- Closes the open side of a disc gang's bearing housing and keeps the bearing in its seat.
- All distances run along the axle from the bearing's centre.
- Bearing: spherical outside, 100 mm diameter, outer ring 33.3 mm wide. It must stay free to swivel slightly.
- Housing: flat face at 24 mm, 140 mm across, with a mouth bored 100.06 mm. Three M8 tapped holes lie on a 120 mm circle.
- Turning parts up to 80 mm in diameter pass through the cover; a 130 mm flange turns from 55 mm outwards.
- Soil thrust goes the other way, into the housing. The cover sees at most 3 kN outwards, when the harrow is bumped sideways.
- Works in soil and water. Needed: 800 a year.

This is a ring that must reach into the housing and hold a sphere without gripping it. I turn it from S355 bar and paint it.

A spigot 12 mm long and 99.8 mm in diameter centres the cover in the mouth and reaches to 12 mm from the bearing's centre. Its inside is turned to a sphere of 50.13 mm radius, 0.13 mm larger than the bearing's. The ring can therefore swivel, but is caught on the band between 12 mm and its edge at 16.65 mm. The spigot's tip is only about 1.2 mm thick there, backed closely by the housing bore.

The 90 mm bore clears the turning parts by 5 mm all round. The flange is 8 mm thick, so it ends at 32 mm and leaves room for screw heads before the turning flange. Three 9 mm holes take M8 screws, each carrying 1 kN.

CAD program (OpenSCAD, mm):

```openscad
/*
Bearing cover. Its spigot closes the spherical seat.

z = 0 is the housing's flat face, 24 mm out from the bearing's centre; the spigot points to -z, toward the bearing.
*/

$fn = 96;

HOLE = 9;  // ISO 273 clearance hole for M8
BEARING_D = 100;
SEAT_R = BEARING_D / 2 + 0.03;  // the bearing swivels in its seat, and so lines up with the axle
HOUSING_D = 140;
SHOULDER_D = 90;
COVER_Z = 24;
COVER_T = 8;
COVER_SPIGOT = 12;
COVER_PLAY = 0.1;
COVER_PCD = 120;
COVER_SCREWS = 3;

bore = SHOULDER_D / 2;
spigot = BEARING_D / 2 - COVER_PLAY;
eps = 0.01;

module body() {
    rotate_extrude($fn = 360)
        difference() {
            polygon([
                [bore, -COVER_SPIGOT],
                [spigot, -COVER_SPIGOT],
                [spigot, 0],
                [HOUSING_D / 2, 0],
                [HOUSING_D / 2, COVER_T],
                [bore, COVER_T]
            ]);
            // spherical seat
            translate([0, -COVER_Z])
                circle(r = SEAT_R + COVER_PLAY, $fn = 360);
        }
}

module cover() {
    difference() {
        body();
        for (i = [0 : COVER_SCREWS - 1])
            rotate([0, 0, 90 + i * 360 / COVER_SCREWS])
                translate([COVER_PCD / 2, 0, -eps])
                    cylinder(d = HOLE, h = COVER_T + 2 * eps);
    }
}

cover();
```
